Small stops are needed along the plain shafts of a toy car, to keep shafts and gears from wandering endways. A single design must serve all twelve places.

- Shafts: smooth nickel-plated steel, 1.985 to 2.014 mm, without grooves or flats.
- The stop must stay put under a 2 N push, yet be set anywhere along the shaft by hand tools.
- Its ends rub on ABS plates and rails, round holes of 2.1 to 2.3 mm, at up to 3,200 rpm.
- In one place it is also a distance piece: 2.5 mm from plate to gear.
- In the tightest place a rail's flat top lies 2.93 mm from the shaft's axis. In another, two stops pass side by side on shafts 6.75 mm apart.
- Dry, indoors.
- 120,000 a year.

With no groove to hold a clip, the stop must grip by itself. A plain ring pressed on the wire does that, and at this volume it is moulded.

I choose HDPE because it stretches. The bore is 1.9 mm, give or take 0.035, so on the thickest shaft it opens by 0.149 mm, or 8%. On the thinnest shaft 0.05 mm of interference is left. HDPE also slides well on ABS.

The length is 2.5 mm, as the distance piece asks. The outside is 5.2 mm: it clears the rail's top by 0.33 mm and leaves 1.55 mm between two neighbours. It still gives a flat thrust face well outside the largest hole of 2.3 mm.

Both mouths of the bore have a 0.3 mm lead-in, so it can go on either way round. The outer edges are rounded by 0.3 mm.

The part in FreeCAD (millimetres):

```python
"""Sleeve."""

import FreeCAD as App
import Part
from FreeCAD import Vector

TIGHT_BORE = 1.9
LEAD_IN = 0.3
SLEEVE_D = 5.2
SLEEVE_L = 2.5
EDGE_R = 0.3


def shaft_bore(d, z0, z1):
    """A bore with a lead-in at both mouths, to subtract."""
    r = d / 2
    profile = Part.makePolygon([
        Vector(0, 0, z0),
        Vector(r + LEAD_IN, 0, z0),
        Vector(r, 0, z0 + LEAD_IN),
        Vector(r, 0, z1 - LEAD_IN),
        Vector(r + LEAD_IN, 0, z1),
        Vector(0, 0, z1),
        Vector(0, 0, z0),
    ])
    return Part.Face(profile).revolve(Vector(0, 0, 0), Vector(0, 0, 1), 360)


sleeve = Part.makeCylinder(SLEEVE_D / 2, SLEEVE_L)
rims = [e for e in sleeve.Edges if isinstance(e.Curve, Part.Circle)]
sleeve = sleeve.makeFillet(EDGE_R, rims)
sleeve = sleeve.cut(shaft_bore(TIGHT_BORE, 0, SLEEVE_L))

result = sleeve
Part.show(result)
```
